This part sits on the front of a spindle's drawbar and spreads six gripping fingers inside an HSK-E32 holder: pulled back with 2.4 kN, it must press them outwards with at least 3.9 kN in all at a friction of 0.15, and pushed forward it frees them and knocks the holder out with up to 5.1 kN, striking the holder's floor, 8 mm ahead of the shaft's face, in the last 0.5 mm of its 3.5 mm stroke. Behind the shaft's face, the finger pads lie at 5.4 mm on a 14.3 mm circle when clamped, must be able to close to about 11 mm after 3.5 mm of forward travel, and the fingers' bore narrows to 10.9 mm between 26 and 30 mm; the drawbar has an M8 × 1 thread from 20 to 30 mm, with a 6 mm long hollow lock screw ahead of it, and an O-ring on an 8.1 mm land at 35 mm. Cutting fluid at 50 bar passes through to the holder's 6 mm coolant tube, the part is replaced from the front with the spindle in the machine, and 300 are made a year.

The wedge angle decides the grip. At 18°, plus 8.5° for friction, the fingers get 2.4 / tan 26.5° = 4.8 kN. At 25° it would be 2.4 / tan 33.5° = 3.6 kN, too little. As 18° is well above the friction angle, the wedge also lets go freely.

The wedge is only 3.1 mm long. Behind it a 35° ramp drops to a 10.6 mm neck, so the fingers can close within the 3.5 mm stroke. The neck also clears the fingers' 10.9 mm bore.

The M8 × 1 thread is 20 mm long, which takes the drawbar, the lock screw and some adjustment. Round it the neck keeps 38 mm² of steel, so knocking out gives 5,100 / 38 = 134 MPa. Behind the thread an 8.2 mm bore closes on the drawbar's O-ring. In front, a 6.4 mm bore with a seal groove takes the coolant tube.

Two flats 12 mm apart take a spanner from the front. The fingers slide under load, so the cone is turned from 16MnCr5, case-hardened and ground. The thread and the neck are masked while it is carburised, as the wall there is only 1.3 mm and must stay tough.

CAD program (FreeCAD, mm):

```python
"""Clamp cone. z runs to the rear from its front end, which lies 5 mm ahead of the shaft's face when clamped."""

from math import radians, tan

import FreeCAD as App
import Part
from FreeCAD import Vector

EDGE = 0.4  # chamfer on turned edges

BAR_THREAD = 8
CONE_MOUTH = 8.2
CONE_D = 15.4
CONE_L = 43
CONE_NECK = 10.6
CONE_THREAD_FROM = 16
CONE_THREAD_TO = 36
TUBE_SEAL = 6
WEDGE, WEDGE_FROM, WEDGE_TO, SPREAD = 18, 8.7, 11.8, 35  # the steep ramp spreads the fingers, the wedge presses them outwards with 4.8 kN at a friction of 0.15


def wedge_d(z):
    return CONE_D - 2 * (z - WEDGE_FROM) * tan(radians(WEDGE))


CONE_FLATS = (12, 0, 5.5)

# (radius, z) up the outside
outside = [
    (13.4 / 2 - EDGE, 0),
    (13.4 / 2, EDGE),
    (13.4 / 2, 2.5),
    (14.5 / 2 - 0.2, 2.5),
    (14.5 / 2, 2.5 + 0.2),
    (14.5 / 2, 7),
    (CONE_D / 2 - 0.2, 7),
    (CONE_D / 2, 7 + 0.2),
    (CONE_D / 2, WEDGE_FROM),
    (wedge_d(WEDGE_TO) / 2, WEDGE_TO),
    (CONE_NECK / 2, WEDGE_TO + (wedge_d(WEDGE_TO) - CONE_NECK) / 2 / tan(radians(SPREAD))),
    (CONE_NECK / 2, CONE_L - 0.2),
    (CONE_NECK / 2 - 0.2, CONE_L),
]

# (radius, z) up the bore
inside = [
    (6.4 / 2 + 0.8, 0),
    (6.4 / 2, 0.8),
    (6.4 / 2, TUBE_SEAL - 1),  # takes the holder's coolant tube of 6
    (8.4 / 2, TUBE_SEAL - 1),
    (8.4 / 2, TUBE_SEAL + 1),
    (6.4 / 2, TUBE_SEAL + 1),
    (6.4 / 2, CONE_THREAD_FROM - 2),
    ((BAR_THREAD - 1) / 2, CONE_THREAD_FROM - 2),
    ((BAR_THREAD - 1) / 2, CONE_THREAD_FROM),
    (BAR_THREAD / 2, CONE_THREAD_FROM),
    (BAR_THREAD / 2, CONE_THREAD_TO),
    (CONE_MOUTH / 2, CONE_THREAD_TO),
    (CONE_MOUTH / 2, CONE_L - EDGE),
    (CONE_MOUTH / 2 + EDGE, CONE_L),
]

points = [Vector(r, 0, z) for r, z in outside + inside[::-1]]
half_section = Part.Face(Part.makePolygon(points + points[:1]))
piece = half_section.revolve(Vector(0, 0, 0), Vector(0, 0, 1), 360)

across, low, high = CONE_FLATS
flats = [
    Part.makeBox(2 * across, across, high - low, Vector(-across, y, low))
    for y in (across / 2, -1.5 * across)
]

result = piece.cut(flats).removeSplitter()
Part.show(result)
```
